This is the inner half of a toy robot's left thigh, which a child poses at hip and knee. Zero is the hip's axis at the thigh's seam; depths count inward.

Hip: a sleeve 12.5 mm across lies from 8 to 12.6 mm deep, followed by a 14.6 mm flange. A rubber ring, 12 × 1.5 mm, sits on it at 11.6 mm and must hold about 0.15 N m. The axle inside the sleeve has a flange of its own, 14 mm across and 4.1 to 7.8 mm deep. A fixed arm on it, 4.6 mm wide, 4.15 to 7.65 mm deep, points back and 32 degrees down and reaches 8.8 mm from the axis. Use it to limit the thigh to 17 degrees back and 84 forward.

Knee, 39 mm below, on a 3 mm pin: a link 1.3 to 3.9 mm deep has a 5.4 mm eye 6.5 mm from the pin and must not slide off inward. The shin's lug starts at 9.45 mm. Its dog, at radii of 6 to 8.4 mm, spans 18 degrees ahead of straight down to 42 behind, and should stop the knee at 0 and 112. The boot motor's lead, two 0.8 mm wires, runs down the thigh ahead of the link, up to 3.6 mm deep, and round under the knee's pin into the shin; keep its way free.

100,000 a year.

Both joints need friction or stops inside a small shell, so I mould them into the half itself, in ABS with 1.5 mm walls.

At the hip a boss has a 12.65 mm bore for the sleeve and a 14.9 mm seat for the ring. That leaves 1.2 mm for a 1.5 mm cord, squeezed radially, so the joint isn't pushed sideways. Two ribs, 1.8 mm thick and backed by arcs, meet the fixed arm at the ends of the hip's travel.

At the knee the half ends in a round knuckle 9.3 mm deep, 0.15 mm from the shin's lug, with a 3.15 mm bore for the pin. Its notch spans 173.6 degrees: 60 for the dog, 112 for the bend, and 0.8 of slack at each end. A step 10.2 mm across, 0.3 mm from the link, overlaps the link's eye and keeps it on its pin.

The screw to the outer half goes in from this side, where it shows least.

The part in build123d (millimetres):

```python
"""Left thigh inner."""

import math
from bisect import bisect
from functools import cache
from itertools import accumulate
from build123d import *

def slope(degrees):
    return math.tan(math.radians(degrees))


def polar(r, degrees, centre=(0, 0)):
    return centre[0] + r * math.cos(math.radians(degrees)), centre[1] + r * math.sin(math.radians(degrees))


def oblong(u0, u1, v0, v1, r=0):
    return [(u0, v0, r), (u1, v0, r), (u1, v1, r), (u0, v1, r)]


WALL = 1.5
RIB = 1.2
STOP_T = 1.8
DRAFT = 1.0
CORNER_R = 0.6  # inside corners between loaded walls
REACH = 45  # a boss, rib or opening that runs out to the skin
PILOT = 1.7
SCREW_HOLE = 2.5
BOSS_D, SPIGOT_D, SPIGOT_H = 4.6, 4.2, 1.0  # a boss's spigot locates the other half
WELL_D, WELL_BORE, WELL_SEAT = 7.2, 4.8, 2.4  # the screw's head bears WELL_SEAT from the seam
RING_CORD = 1.5
LAND = 2.7  # the true length of a fit; the rest of a pin or bore has draft
PLAY = 0.15
SAGITTAL = Plane.YZ
OUTER = 1
INNER = -1
PEG_D = 2.5
THIGH = 39
HIP_RANGE = (-17, 84)
KNEE_RANGE = 112
THIGH_LINK_ANGLE = -32
LEG_PIN_D = 3
LINK_X = 1.3
SHIN_LINK_X = 4.4
THIGH_ROWS = [(-35, -16, 7.5, 18.6, 18.8, 3.8), (-30, -15.8, 8.4, 16.8, 18.8, 3.8), (-24, -15, 10.6, 12.4, 18.6, 3.7), (-19, -14.2, 11.6, 10.2, 15.4, 3.6),
    (-13, -13.2, 11.8, 8.4, 14.1, 3.5), (-5, -12, 11.7, 6.6, 14, 3.6), (11.5, -11.5, 11.5, 4.6, 14, 3.6)]
THIGH_TOP = (11.5, "barrel")
THIGH_CUT = [(-22, -50, 0), (16, -50, 0), (16, -18, 0), (5.5, -31.4, 0), (-22, -33, 0)]  # its lower end
THIGH_SCREWS, THIGH_DOWEL = [(-3.6, -13.2, 6.6)], (-3.6, -24, 10)  # from the inner side, behind the pelvis
HIP_FLANGE, HIP_FLANGE_R, HIP_ARM_HALF, HIP_STUB_D, HIP_STUB_END = (-7.8, -4.1), 7, 2.3, 4.6, 2.6
SLEEVE_D = 12.5
LEVER_X = (-15.9, -14.2, -12.6, -8)
HIP_RING_X, HIP_RING_SEAT_D = -11.6, 14.9  # the ring holds the thigh on the sleeve with 0.15 N m, and a hand poses it
KNEE_R = 8.3
KNEE_HALF = 9.3
KNEE_SLOT = (-4.2, 7.2)
KNEE_SLOT_TOP = 14.5
KNEE_RING_D = 8
KNEE_SEAT_X = 11.9
KNEE_DOG, KNEE_SLACK, KNEE_DOG_R = (252, 312), 0.8, (6, KNEE_R + 0.1)  # a dog in the shin runs in a notch of the knuckle: its angles and radii
PAD_PEGS = [(3, -9.5), (3, -19)]
PAD_PEG_X = 3.8


def outline(plane, points, height=0, inset=0):
    """A closed wire through corners (u, v, radius), anticlockwise, moved inward by inset."""
    corners = [Vector(u, v) for u, v, _ in points]
    ways = [(b - a).normalized() for a, b in zip(corners, corners[1:] + corners[:1])]
    edges, ends = [], []
    for k, corner in enumerate(corners):
        before, after = ways[k - 1], ways[k]
        turn = math.atan2(before.cross(after).Z, before.dot(after))
        inward = Vector(-(before + after).Y, (before + after).X).normalized()
        corner = corner + inward * (inset / math.cos(turn / 2))
        r = points[k][2] and max(points[k][2] - inset * math.copysign(1, turn), 0.3)
        run, bulge = r * math.tan(abs(turn) / 2), math.copysign(r / math.cos(turn / 2) - r, turn)
        ends.append([plane.from_local_coords((p.X, p.Y, height)) for p in (corner - before * run, corner + inward * bulge, corner + after * run)])
    for k, (start, middle, end) in enumerate(ends):
        if points[k][2]:
            edges.append(Edge.make_three_point_arc(start, middle, end))
        edges.append(Edge.make_line(end, ends[(k + 1) % len(ends)][0]))
    return Wire(edges)


def pad(plane, points, levels, side=1, smooth=False):
    """An outline lofted through levels (height, inset) on one side of a plane."""
    return Solid.make_loft([outline(plane, points, side * height, inset) for height, inset in levels], ruled=not smooth)


def prism(plane, points, start, end, side=1, draft=DRAFT):
    """An outline extruded from start to end; it narrows on its way by draft."""
    return pad(plane, points, [(start, 0), (end, abs(end - start) * slope(draft))], side)


def rib(plane, u0, u1, v0, v1, side, start=0, end=REACH):
    return prism(plane, oblong(min(u0, u1), max(u0, u1), min(v0, v1), max(v0, v1)), start, end, side, -0.6)


def turned(plane, at, profile, side=1):
    """A profile (radius, height) revolved about the plane's normal through at."""
    face = Face(Wire.make_polygon([plane.from_local_coords((at[0] + r * 0.6, at[1] + r * 0.8, side * h)) for r, h in profile]))
    return Solid.revolve(face, 360, Axis(plane.from_local_coords((*at, 0)), plane.z_dir))


def post(plane, at, d, start, end, side=1, draft=0.0):
    return turned(plane, at, [(0, start), (d / 2, start), (d / 2 - abs(end - start) * slope(draft), end), (0, end)], side)


def land(plane, at, d, start, end, far, side=1, draft=-DRAFT):
    """A pin or bore that is true from start to end, where it fits, and has draft from there to far."""
    return turned(plane, at, [(0, start), (d / 2, start), (d / 2, end), (d / 2 - abs(far - end) * slope(draft), far), (0, far)], side)


def section(plane, side, base, lean, z, u0, u1, high, n):
    """Half a section at z, u0 to u1 wide at the seam and high above it. n: 2 an ellipse, 3 full, 6 nearly square."""
    u, half, high = (u0 + u1) / 2, (u1 - u0) / 2, high - base
    lean = min(lean * high, 0.6 * half)
    turns = [k * math.pi / 200 for k in range(201)]
    rise = [math.sin(t) ** (2 / n) if 0 < k < 200 else 0 for k, t in enumerate(turns)]
    fine = [(u + (half - lean * r) * math.copysign(abs(math.cos(t)) ** (2 / n), math.cos(t)), z, side * (base + high * r)) for t, r in zip(turns, rise)]
    run = [0, *accumulate(math.dist(a, b) for a, b in zip(fine, fine[1:]))]
    spots = [(bisect(run, s := run[-1] * k / 12) - 1, s) for k in range(1, 12)]
    points = [fine[0], *([a + (b - a) * (s - run[i]) / (run[i + 1] - run[i]) for a, b in zip(fine[i], fine[i + 1])] for i, s in spots), fine[-1]]
    points = [plane.from_local_coords(tuple(p)) for p in points]
    ways = [(plane.z_dir * (way * side * high) - plane.x_dir * lean).normalized() * (run[-1] / 12) for way in (1, -1)]
    return Wire([Edge.make_spline(points, ways, parameters=list(range(13)), scale=False), Edge.make_line(points[-1], points[0])])


def closed_end(row, depth, how):
    """Rows that close an end over depth, as a "dome" or as a "barrel" round a pivot."""
    z, u0, u1, high, n = row
    u, shares = (u0 + u1) / 2, (0.12, 0.2, 0.3, 0.4, 0.5, 0.6, 0.7, 0.8, 0.87, 0.93, 0.97, 0.99, 1)
    return [(z + depth * (1 - math.sqrt(1 - f * f)), u + (u0 - u) * f, u + (u1 - u) * f, high * (f if how == "dome" else 1 - 1.3 * (1 - f) ** 4), n) for f in shares]


def even(rows, count=20):
    """Rows at even steps, on curves that pass through the given ones and never overshoot them."""
    steps = [math.hypot(b[0] - a[0], max(abs(v - u) for u, v in zip(a[1:4], b[1:4]))) for a, b in zip(rows, rows[1:])]
    rates = [[(v - u) / h for u, v in zip(a, b)] for a, b, h in zip(rows, rows[1:], steps)]
    slopes = [rates[0], *([2 * p * q / (p + q) if p * q > 0 else 0 for p, q in zip(a, b)] for a, b in zip(rates, rates[1:])), rates[-1]]
    out = []
    for i in range(count):
        s, k = i * sum(steps) / (count - 1), 0
        while k < len(steps) - 1 and s > steps[k]:
            s, k = s - steps[k], k + 1
        t, h = s / steps[k], steps[k]
        out.append([(1 + 2 * t) * (1 - t) ** 2 * a + t * (1 - t) ** 2 * h * p + t * t * (3 - 2 * t) * b + t * t * (t - 1) * h * q
            for a, b, p, q in zip(rows[k], rows[k + 1], slopes[k], slopes[k + 1])])
    return out


def around(rows):
    return [(rows[max(k - 1, 0)], rows[min(k + 1, len(rows) - 1)]) for k in range(len(rows))]


def laid(rows, side, wall=0.0, bottom=None, top=None):
    """The rows of one half, one wall further in, with their ends closed and at even steps."""
    rows = [(z, u0, u1, one if side > 0 else other, n) for z, u0, u1, one, other, n in rows]
    rows = [(r[0], *(r[i] + wall * math.hypot(1, (b[i] - a[i]) / (b[0] - a[0])) * (1 if i == 1 else -1) for i in (1, 2, 3)), r[4])
        for r, (a, b) in zip(rows, around(rows))]
    for way, how in ((1, bottom), (-1, top)):
        first, *rest = rows[::way]
        first = (first[0] + way * (wall if how else -bool(wall)), *first[1:])
        rows = ((closed_end(first, way * (how[0] - wall), how[1]) if how else [first]) + rest)[::way]
    return even(rows)


def body(plane, rows, side, wall=0.0, **ends):
    """One half of a sculpted body, lofted through rows (v, u0, u1, depth on side 1, depth on side -1, n). With wall: the room inside it.
    bottom, top: (depth, "dome" or "barrel") closes that end; a room runs past an end that is left open."""
    rows = laid(rows, side, wall, **ends)
    steep = [min(math.hypot(1, max(abs(b[1] - a[1]), abs(b[2] - a[2])) / (b[0] - a[0])), 4) for a, b in around(rows)]
    return Solid.make_loft([section(plane, side, -bool(wall), slope(2) * s, *r) for r, s in zip(rows, steep)])


def columns(plane, spots, side, wells):
    """What stands in a half's room at each screw: a well for the head, or a boss for the thread."""
    return [post(plane, at[:2], WELL_D if wells else BOSS_D, 0, REACH, side, -DRAFT) for at in spots]


def spigots(plane, spots, side):
    r = SPIGOT_D / 2
    return [turned(plane, at[:2], [(0, -SPIGOT_H), (r - 0.3, -SPIGOT_H), (r, 0.3 - SPIGOT_H), (r, 0.5), (0, 0.5)], side) for at in spots]


def pilots(plane, spots, side, start=-SPIGOT_H):
    """Pilot holes for spots (u, v, height of the hole's floor)."""
    return [post(plane, (u, v), PILOT + 0.1, start - 0.5, floor, side, 0.6) for u, v, floor in spots]


def well_bores(plane, spots, side):
    socket, hole, bore = SPIGOT_D / 2 + 0.1, SCREW_HOLE / 2, WELL_BORE / 2
    profile = [(0, -0.5), (socket, -0.5), (socket, SPIGOT_H), (hole, SPIGOT_H), (hole, WELL_SEAT), (bore, WELL_SEAT), (bore + REACH * slope(DRAFT), REACH), (0, REACH)]
    return [turned(plane, at[:2], profile, side) for at in spots]


def wedge(angles, root, tip):
    """What lies between two angles round a leg's pivot, on the inner side; it narrows toward tip."""
    return prism(SAGITTAL, [(0, 0, 0), *((*polar(14, angle), 0) for angle in angles)], root, tip, INNER, 0.6)


def stop_outlines(centre, angles, half, r0, r1, thick=STOP_T):
    """Two stops, between which a dog that is 2 x half wide swings from one angle to the other."""
    stops = []
    for angle, way in zip(angles, (-1, 1)):
        edge = polar(half, angle + way * 90, centre)
        far = polar(thick, angle + way * 90, edge)
        stops.append([(*polar(along, angle, at), 0) for along, at in ((r0, edge), (r1, edge), (r1, far), (r0, far))][::way])
    return stops


def stop_ribs(centre, angles, half, r0, r1, start):
    """Such stops as ribs in an inner half."""
    return [prism(SAGITTAL, points, start, 20, INNER, -0.6) for points in stop_outlines(centre, angles, half, r0, r1)]


def screw_features(plane, spots, side, wells):
    """Inside a BuildPart: bores the wells of a half, or gives its bosses their spigots and pilot holes."""
    if wells:
        add(well_bores(plane, spots, side), mode=Mode.SUBTRACT)
    else:
        add(spigots(plane, spots, side))
        add(pilots(plane, spots, side), mode=Mode.SUBTRACT)


@cache
def thigh_loft(side, wall=0.0):
    return body(SAGITTAL, THIGH_ROWS, side, wall, top=THIGH_TOP)


def knuckle_outline():
    return [(-KNEE_R, -THIGH - KNEE_R, KNEE_R - 0.05), (KNEE_R, -THIGH - KNEE_R, KNEE_R - 0.05), (KNEE_R, -THIGH + 3.4, 8), (3, -THIGH + 13, 0),
        (-KNEE_R, -THIGH + 13, 0)]


def thigh_body(side, wall=0.0):
    top = KNEE_HALF - wall * 1.4
    with BuildPart() as half:
        add(thigh_loft(side, wall))
        add(pad(SAGITTAL, THIGH_CUT, [(-2, -wall), (24, -wall - 0.5)], side), mode=Mode.SUBTRACT)
        if wall == WALL:
            fillet(half.edges(Select.NEW).filter_by(lambda edge: side * edge.center().X > 2), CORNER_R)
        add(post(SAGITTAL, (0, -THIGH), 2 * (KNEE_R + 0.6 + wall), top - 0.01, 24, side, -1), mode=Mode.SUBTRACT)
        add(prism(SAGITTAL, knuckle_outline(), 0, top, side) if not wall else pad(SAGITTAL, knuckle_outline(), [(-1, wall), (top, wall + 0.2)], side))
    return half.part


def knee_slot(side):
    """Where links and lead leave the knuckle, below and behind; in the outer half its front edge ends the shin link's swing."""
    near, far = (1.4, 1.4) if side == OUTER else (0, -2.6)
    points = [(near, -THIGH - 4, 0), (far, -THIGH - 12, 0), (16, -THIGH - 12, 0), (16, KNEE_SLOT_TOP - THIGH, 0), (1.6, KNEE_SLOT_TOP - THIGH, 0),
        (1.6, -THIGH + 4, 0), (4, -THIGH + 2, 0), (4, -THIGH - 2, 0)]
    return prism(SAGITTAL, points, -1, abs(KNEE_SLOT[side > 0]), side)


def hip_stops():
    """The axle's arm swings between two ribs, each backed by an arc round the flange."""
    ends = [THIGH_LINK_ANGLE + hip for hip in HIP_RANGE]
    start, r = -HIP_FLANGE[1] + 0.3, HIP_FLANGE_R + 0.2
    ring = turned(SAGITTAL, (0, 0), [(r, start), (r + WALL, start), (r + WALL + 0.15, 16), (r - 0.15, 16)], INNER)
    arcs = [ring & wedge((ends[0] - 70, ends[0] - 22), 17, 0), ring & wedge((ends[1] + 22, ends[1] + 62), 17, 0)]
    return [*arcs, *stop_ribs((0, 0), ends, HIP_ARM_HALF + 0.05, r - 0.4, 11, start)]


def hip_ring_seat():
    floor = 0.5 - HIP_RING_X - RING_CORD
    seat = land(SAGITTAL, (0, 0), HIP_RING_SEAT_D, floor, floor + 2, 18, INNER, -10)
    return seat.fillet(CORNER_R, seat.edges().filter_by(GeomType.CIRCLE).sort_by(Axis.X)[-1:])


def notch_ends():
    return KNEE_DOG[0] - 360 - KNEE_SLACK, KNEE_DOG[1] - 360 + KNEE_RANGE + KNEE_SLACK


def knee_notch():
    """What the shin's dog sweeps in the knuckle's inner side."""
    knee, (first, last) = (0, -THIGH), notch_ends()
    top = polar(KNEE_R + 0.7, last, knee)
    points = [(*knee, 0), (*polar(14, first, knee), 0), (14, -THIGH - 14, 0), (14, top[1], 0), (*top, 0)]
    return prism(SAGITTAL, points, -1, KNEE_HALF + 0.1, INNER, 0.6) - post(SAGITTAL, knee, 2 * KNEE_DOG_R[0] - 0.7, -2, 12, INNER, -0.6)


def knee_spigot():
    """It carries the knee's friction ring; the pin passes through it with room."""
    r, bore, tip = KNEE_RING_D / 2, (LEG_PIN_D + PLAY) / 2, KNEE_SEAT_X - 0.2
    return turned(SAGITTAL, (0, -THIGH), [(bore, KNEE_HALF), (r, KNEE_HALF), (r, tip - 0.3), (r - 0.3, tip), (bore + 0.2, tip)])


def thigh_half(side):
    knee = (0, -THIGH)
    keeper = [(*polar(r, angle), 0) for r, way in ((7.4, 1), (6.1, -1)) for angle in (-55, -18, 18, 55)[::way]]  # keeps the link on its pin
    (y, z, _), clear = THIGH_SCREWS[0], 0.2 - KNEE_SLOT[0]
    features = columns(SAGITTAL, THIGH_SCREWS, side, side == INNER)
    features.append(rib(SAGITTAL, y - RIB / 2, y + RIB / 2, -THIGH + (8.4 if side == OUTER else 0), z, side, clear))  # carries the knee's load, clear of links and lead
    features.append(post(SAGITTAL, THIGH_DOWEL[:2], SPIGOT_D + 2.4 if side == INNER else BOSS_D, 0, REACH, side, -DRAFT))
    if side == INNER:
        features += [post(SAGITTAL, (0, 0), HIP_RING_SEAT_D + 2 * RIB + 0.3, -LEVER_X[-1], 16, side, -DRAFT), *hip_stops()]
        features += [post(SAGITTAL, knee, 5.4, LINK_X, 12, side, -DRAFT), post(SAGITTAL, knee, 10.2, -KNEE_SLOT[0], 12, side, -DRAFT)]  # the wide step keeps the thigh link on its pin
        features += stop_ribs(knee, notch_ends(), -0.3, 4.4, KNEE_R + 1, 0.1 - KNEE_SLOT[0])
    else:
        features.append(post(SAGITTAL, knee, 7, SHIN_LINK_X + 0.1, 12, side, -DRAFT))
        features += [post(SAGITTAL, (0, 0), HIP_STUB_D + 3.8, 0, 10, side, -DRAFT), prism(SAGITTAL, keeper, 0, 10, side, -DRAFT),
            *(post(SAGITTAL, at, 5, 2.3, 16, side, -DRAFT) for at in PAD_PEGS)]
        features.append(rib(SAGITTAL, y, 14, KNEE_SLOT_TOP - THIGH - 0.2, KNEE_SLOT_TOP - THIGH + WALL, side))  # bridges the knee slot's end
    with BuildPart() as room:
        add(thigh_body(side, WALL))
        add(features, mode=Mode.SUBTRACT)
    with BuildPart() as half:
        add(thigh_body(side))
        add(room.part, mode=Mode.SUBTRACT)
        add([knee_slot(side), land(SAGITTAL, knee, LEG_PIN_D + PLAY, 12, KNEE_HALF - LAND, 0, side)], mode=Mode.SUBTRACT)
        screw_features(SAGITTAL, THIGH_SCREWS, side, side == INNER)
        if side == INNER:
            add([post(SAGITTAL, (0, 0), SLEEVE_D + PLAY, 5, 16, side), hip_ring_seat()], mode=Mode.SUBTRACT)
            add([knee_notch(), post(SAGITTAL, THIGH_DOWEL[:2], SPIGOT_D + 0.2, -1, 15.5, side, DRAFT)], mode=Mode.SUBTRACT)
        else:
            screw_features(SAGITTAL, [THIGH_DOWEL], side, False)
            add(post(SAGITTAL, (0, 0), HIP_STUB_D + 0.2, -1, HIP_STUB_END + 0.1, side), mode=Mode.SUBTRACT)
            add([land(SAGITTAL, at, PEG_D, PAD_PEG_X - 0.2, PAD_PEG_X + LAND - 0.1, 20, side, -1.2) for at in PAD_PEGS], mode=Mode.SUBTRACT)
            add(pad(SAGITTAL, keeper, [(0.3 - LINK_X, 0.05), (0.2, 0.03)]))
            add(knee_spigot())
            fillet(half.edges().filter_by(GeomType.CIRCLE).filter_by(lambda edge: math.isclose(2 * edge.radius, KNEE_RING_D)).sort_by(Axis.X)[0], CORNER_R)  # its root
    return half.part


@cache
def make_left_thigh_inner():
    return thigh_half(INNER)


result = make_left_thigh_inner()
```
